Each axis of a gantry cutting table needs a target that trips an inductive limit sensor. The sensor is 8 mm across, is rated for 2 mm on steel, and travels with its face 6 mm above the seat. Measured from the end of the working travel, it must switch at 0 and stay switched to 75 mm, where the end buffer is fully squeezed. The seat, a steel rail or an aluminium beam, has two M4 threads on the sensor's line at 28 and 52 mm. Other moving parts pass 7 mm above the seat. There is no load, but abrasive glass dust. 160 are needed a year.

The sensor's range is quoted on steel, so the dog is mild steel, laser-cut and blackened. It is 5 thick. That leaves a gap of 1 to the sensor, half its rated range, and 2 to the parts that pass above. Its length of 80 runs from the end of the working travel to 5 past the squeezed buffer. The width of 12 gives the 8 mm sensor 2 to spare on either side.

Two M4 countersunk screws, 12 either side of the middle, hold it. Their heads sink about 2.5 into the plate, so nothing stands up into the gap. The corners have a radius of 2. The plate is symmetrical, so the same piece serves both ends of both axes.

The model, in CadQuery:

```python
"""Limit dog."""

import cadquery as cq

CLEARANCE = {3: 3.4, 4: 4.5, 5: 5.5, 6: 6.6, 8: 9}
SUNK_HEAD = 2.24  # ISO 10642, times the thread
DOG_L = 80
DOG_W = 12
DOG_H = 5
DOG_SCREW = 12
DOG_SCREWS = [(-DOG_SCREW, 0), (DOG_SCREW, 0)]


def make_limit_dog():
    """Keeps a limit sensor tripped from the end of the working travel to the end of the buffer's stroke.
    Origin in the middle of its underside, 40 past the end of the working travel."""
    return (
        cq.Workplane("XY")
        .box(DOG_L, DOG_W, DOG_H, centered=(True, True, False))
        .edges("|Z")
        .fillet(2)
        .faces(">Z")
        .workplane(origin=(0, 0, DOG_H))
        .pushPoints(DOG_SCREWS)
        .cskHole(CLEARANCE[4], SUNK_HEAD * 4, 90)
    )


result = make_limit_dog()
```
